This part is the front of a hot-swap drive carrier. It holds the handle, the latch and the front end of the drive, and lets cooling air in.

Datum: middle of the carrier, at the foot of the frame's front face, 0.15 behind this part's rear face; y forward, z up (mm).

- Room: 81.6 wide; carriers stack at 9.3.
- Behind: 0.15 earthing strip, 1 mm frame, then the drive at y = -1.3. M2 × 5 screws come from behind at x = -35.5 and 27.4, z = 3.75. The drive's front rests in 2.1 mm holes, 4 deep, at x = -30 and 35.5, z = 3.75.
- Handle: hub radius 3.6, 4.7 high, on a 2.44 mm pin at (-33, 10.5); swings 45° and stops. Pin load 500 N, centred at z = 3.3. The pin has a 5 mm head on top and a 1.74 mm tail, staked below. Shut, the handle lies before the face, almost as high as this part. Its top has a recess down to z = 6.5, open to the rear: from x = -23.5 to 5.3 at its mouth, from -19.8 to 1.8 at its end, y = 15. A duct from z = 1 to 5.6 lies before each pair of vents.
- Handle spring: coiled round the pin; its fixed leg, of 0.4 mm wire, ends at x = -27, z = 3.2 and presses back on this part at y = 8.6.
- Latch housing: front right from x = 15.4; a claw 1.7 high pulls forward with 50 N at x = 15, and an M2 screw enters from the right at y = 5.4, z = 4.
- Light pipes 2 across at x = 20 and 23.6, z = 5.1.
- Earthing fingers above sink to z = 7.3.
- Air: 1.4 l/s.
- 200,000 a year.

So many small seats in an 8 mm high part point to zinc die-casting. It is nickel plated under its paint, and the rear face and underside stay bare for earth.

Two ears hold the pin above and below the handle. The lower one, nearer the load, takes about 300 N: 300 / (1.8 × 1.35) = 123 MPa in its 1.8 mm hole, which zinc stands. A sloping face in the fork meets the handle's toe at 45°, and a ledge beside it takes the spring's leg.

The drive rests on two cast pegs, 2 mm thick at the root. They pass the strip and the frame and enter the drive by 3 mm.

Behind a 1.2 mm face the middle is hollow. Eight vents of 3.9 × 4.5 mm give 139 mm², and the air leaves through a slot in the floor. A lip above and a tapered nose between two vents centre the shutting handle in height.

At the right are a window for the claw and a hollow block for the side screw. Pockets in the top take the fingers.

The model, in FreeCAD:

```python
"""Bezel."""

import FreeCAD as App
import Part
from FreeCAD import Vector
from math import acos, atan2, cos, degrees, hypot, radians, sin, tan

drive_h = 7.5
mid_z = drive_h / 2
core_r = 0.5
m2 = 2
short_l = 5
lamp_xs = (20, 23.6)
lamp_z = 5.1
peg_xs = (-30, 35.5)
peg_d = 2
peg_l = 4.3
frame_screw_xs = (-35.5, 27.4)
bezel_h = 8
die_draft, core_draft, foil_t = 0.5, 1.5, 0.15
face_y, step_y, lip_y, front_y = 10.1, 3, 14.5, 16.3
pivot, ear_r = (-33, 10.5), 3.7
swing = 45
ear_foot, ear_toe, seam_x = (-38.6, 8.6), (-27, face_y), (25.4, 29)
lip_plan = [(-23.3, face_y), (5.1, face_y), (1.5, lip_y), (-19.5, lip_y)]
lip_drop = 0.15
lip_z, lead_in, fork_z, fork_x, fork_y, ledge = 6.55, 0.6, 1.3, -26.3, 2.5, (-29.2, 8.6)
hollow_xs, hollow_zs, face_t, outlet_xs, outlet_l = (-25.3, 25.2), (0.8, 6.5), 1.2, (-24.5, 24), 4.3
vent_x, vent_pitch, vents, vent_w, vent_zs = -22.2, 4.65, 8, 3.9, (1.1, 5.6)
nose_l, nose_zs, nose_angle = 2, (1.15, 5.45), 30
plug_xs, plug_y, plug_z, plug_wall, plug_core_xs = (26, 38.75), 7.4, 1.1, 1.1, (29.6, 34.6)
claw_window_xs = (15.3, 18.2)
claw_zs = (4.3, 6)
claw_play = 0.15
head_seat = 5.7
head_z = 7.4
pivot_hole = 2.5
tail_hole = 1.8
tail_sink = 2.9
foil_r, foil_w = 0.6, 62
spine_w = 54
spine_l = 3
guard_y = 0.9
pocket_z, pocket_play = 7.3, 0.5
fingers, finger_pitch, finger_w, finger_tilt = 7, 7.7, 4.4, 15
dome_reach = 3
toe = [(-36.5, 7.5), (-42.4, 9.7)]
fixing_at = (39.9, 5.4, bezel_h / 2)  # the housing's screw
pipe_d = 2
pipe_play = 0.3


def polar(centre, r, angle):
    return centre[0] + r * cos(radians(angle)), centre[1] + r * sin(radians(angle))


def about(middle, width):
    return middle - width / 2, middle + width / 2


def inside(z):
    """Two heights, this far from the bezel's underside and top."""
    return z, bezel_h - z


def plan(points, via=None):
    """A face in plan, closed by a line or by an arc via a point."""
    points = [Vector(*p) for p in points]
    if via:
        closing = Part.Arc(points[-1], Vector(*via), points[0])
    else:
        closing = Part.LineSegment(points[-1], points[0])
    return Part.Face(Part.Wire(Part.makePolygon(points).Edges + [closing.toShape()]))


def profile(points, xs):
    """A solid with this outline in y and z, from the first x to the second."""
    wire = Part.makePolygon([Vector(xs[0], y, z) for y, z in points + points[:1]])
    return Part.Face(wire).extrude(Vector(xs[1] - xs[0], 0, 0))


def slab(outline, zs, widest_y, angle):
    """An outline between two heights, which close in by a draft angle: toward the front if it is positive."""
    rear, front = [(y, (y - widest_y) * tan(radians(angle))) for y in (-1, front_y + 1)]
    wedge = profile(
        [
            (rear[0], zs[0] + rear[1]),
            (front[0], zs[0] + front[1]),
            (front[0], zs[1] - front[1]),
            (rear[0], zs[1] - rear[1]),
        ],
        (-50, 50),
    )
    prism = outline.translated(Vector(0, 0, -2 * bezel_h)).extrude(Vector(0, 0, 4 * bezel_h))
    return prism.common(wedge).Solids[0]


def section(xs, y, zs, r):
    """A rectangle across the y axis, with rounded corners if r is not 0."""
    if not r:
        corners = [(xs[1], zs[1]), (xs[0], zs[1]), (xs[0], zs[0]), (xs[1], zs[0]), (xs[1], zs[1])]
        return Part.makePolygon([Vector(x, y, z) for x, z in corners])
    centres = [
        (xs[1] - r, zs[1] - r), (xs[0] + r, zs[1] - r), (xs[0] + r, zs[0] + r), (xs[1] - r, zs[0] + r),
    ]
    arcs = []
    for i, centre in enumerate(centres):
        ends = [polar(centre, r, 90 * i + turn) for turn in (0, 45, 90)]
        arcs.append([Vector(x, y, z) for x, z in ends])
    edges = []
    for i, arc in enumerate(arcs):
        edges.append(Part.Arc(*arc).toShape())
        edges.append(Part.LineSegment(arc[2], arcs[(i + 1) % 4][0]).toShape())
    return Part.Wire(edges)


def block(xs, ys, zs, taper=0, r=0):
    """A block that narrows from the first y to the second."""
    start = section(xs, ys[0], zs, r)
    if not taper:
        return Part.Face(start).extrude(Vector(0, ys[1] - ys[0], 0))
    inset = abs(ys[1] - ys[0]) * tan(radians(taper))
    end = section(
        (xs[0] + inset, xs[1] - inset), ys[1], (zs[0] + inset, zs[1] - inset), r - inset if r else 0
    )
    return Part.makeLoft([start, end], True, True)


finger_xs = [(i - (fingers - 1) / 2) * finger_pitch for i in range(fingers)]
vent_xs = [vent_x + i * vent_pitch for i in range(vents)]
dome_y = spine_l + dome_reach * cos(radians(finger_tilt))


def swung(point):
    """Where a point of the handle lies when it is wide open."""
    dx, dy = point[0] - pivot[0], point[1] - pivot[1]
    return polar(pivot, hypot(dx, dy), degrees(atan2(dy, dx)) + swing)


def flank_end(foot, turn):
    """Where a flank from this foot touches the ear."""
    dx, dy = foot[0] - pivot[0], foot[1] - pivot[1]
    return polar(pivot, ear_r, degrees(atan2(dy, dx) + turn * acos(ear_r / hypot(dx, dy))))


# the ear's flanks are tangent to it
outline = plan(
    [
        flank_end(ear_foot, -1),
        ear_foot,
        (-39, foil_t),
        (39.5, foil_t),
        (39.5, step_y),
        (seam_x[1], step_y),
        (seam_x[0], face_y),
        ear_toe,
        flank_end(ear_toe, 1),
    ],
    via=polar(pivot, ear_r, 90),
)
lip = slab(plan(lip_plan), (lip_z, bezel_h - lip_drop), 0, die_draft)
underside = min(lip.Faces, key=lambda f: f.CenterOfMass.z)
lip = lip.makeChamfer(lead_in, [e for e in underside.Edges if e.CenterOfMass.y > face_y + 0.1])
root, tip = swung(toe[0]), swung(toe[1])  # the toe's back ends the swing on this face
fork = [
    (-41, tip[1]), tip, root, (root[0] + 0.2, fork_y), (ledge[0] - 0.2, fork_y),
    ledge, (fork_x, ledge[1]), (fork_x, front_y), (-41, front_y),
]
bezel = (
    slab(outline, inside(0), 0, die_draft)
    .fuse(lip)
    .cut(slab(plan(fork), inside(fork_z), front_y, -core_draft))
    .cut(block(hollow_xs, (0, face_y - face_t), hollow_zs, core_draft, core_r))
)

# Open to the rear: room for the grounding spring's bend, the pockets that its fingers sink into, and the air outlet.
above = bezel_h + 1
bend = profile(
    [(foil_t, pocket_z - foil_r), (guard_y, pocket_z + 0.1), (guard_y, above), (foil_t, above)],
    about(0, foil_w + 0.4),
)
spine_xs = about(0, spine_w + pocket_play)
spine_end = spine_l + pocket_play / 2
spine = plan([(spine_xs[0], 0), (spine_xs[1], 0), (spine_xs[1], spine_end), (spine_xs[0], spine_end)])
pocket_w = finger_w + 2 * pocket_play
bezel = bezel.cut(bend).cut(slab(spine, (pocket_z, above), 0, die_draft))
for x in finger_xs:
    left, right = about(x, pocket_w)
    finger_slot = plan(
        [(left, dome_y), (left, 0), (right, 0), (right, dome_y)], via=(x, dome_y + pocket_w / 2)
    )
    bezel = bezel.cut(slab(finger_slot, (pocket_z, above), 0, die_draft))
bezel = bezel.cut(block(outlet_xs, (0, outlet_l), (-1, hollow_zs[0] + 0.5), 1))

through = (face_y - face_t, face_y)
for x in vent_xs:
    bezel = bezel.cut(block(about(x, vent_w), through, vent_zs, r=core_r))

# enters a duct in the handle and centres it before the latch catches
nose_w = vent_pitch - vent_w
nose_drop = nose_l * tan(radians(nose_angle))
nose = profile(
    [
        (face_y, nose_zs[0]),
        (face_y + nose_l, nose_zs[0] + nose_drop),
        (face_y + nose_l, nose_zs[1] - nose_drop),
        (face_y, nose_zs[1]),
    ],
    about(vent_xs[-1] - vent_pitch / 2, nose_w),
)
bezel = bezel.fuse(nose).cut(
    block(claw_window_xs, through, (claw_zs[0] - claw_play, claw_zs[1] + claw_play))
)
for x in lamp_xs:
    bezel = bezel.cut(
        Part.makeCylinder((pipe_d + pipe_play) / 2, face_t, Vector(x, through[0], lamp_z), Vector(0, 1, 0))
    )
bezel = (
    bezel.fuse(block(plug_xs, (step_y, plug_y), inside(plug_z), 1))  # carries the latch housing
    .cut(block(plug_core_xs, (plug_y, fork_y), inside(plug_z + plug_wall), 2 * core_draft, core_r))
)

for x in peg_xs:  # pegs that carry the front of the drive
    peg = Part.makeCone(
        peg_d / 2 - peg_l * tan(radians(die_draft)),
        peg_d / 2,
        peg_l + foil_t,
        Vector(x, -peg_l, mid_z),
        Vector(0, 1, 0),
    )
    end = min(peg.Edges, key=lambda e: e.CenterOfMass.y)
    bezel = bezel.fuse(peg.makeChamfer(0.3, [end]))

ear_bottom = Vector(*pivot, 0)
plug_side = Vector(plug_xs[1], *fixing_at[1:])

holes = [
    Part.makeCylinder(head_seat / 2, bezel_h - head_z, Vector(*pivot, head_z)),
    Part.makeCylinder(pivot_hole / 2, bezel_h / 2, Vector(*pivot, bezel_h / 2)),
    Part.makeCylinder(tail_hole / 2, bezel_h / 2, ear_bottom),
    Part.makeCone(tail_sink / 2, 0, tail_sink / 2, ear_bottom),
    Part.makeCylinder(m2 / 2, short_l + 0.3, plug_side, Vector(-1, 0, 0)),
]
for x in frame_screw_xs:
    holes.append(Part.makeCylinder(m2 / 2, short_l + 0.3, Vector(x, foil_t, mid_z), Vector(0, 1, 0)))
for hole in holes:
    bezel = bezel.cut(hole)

result = bezel.removeSplitter()
Part.show(result)
```
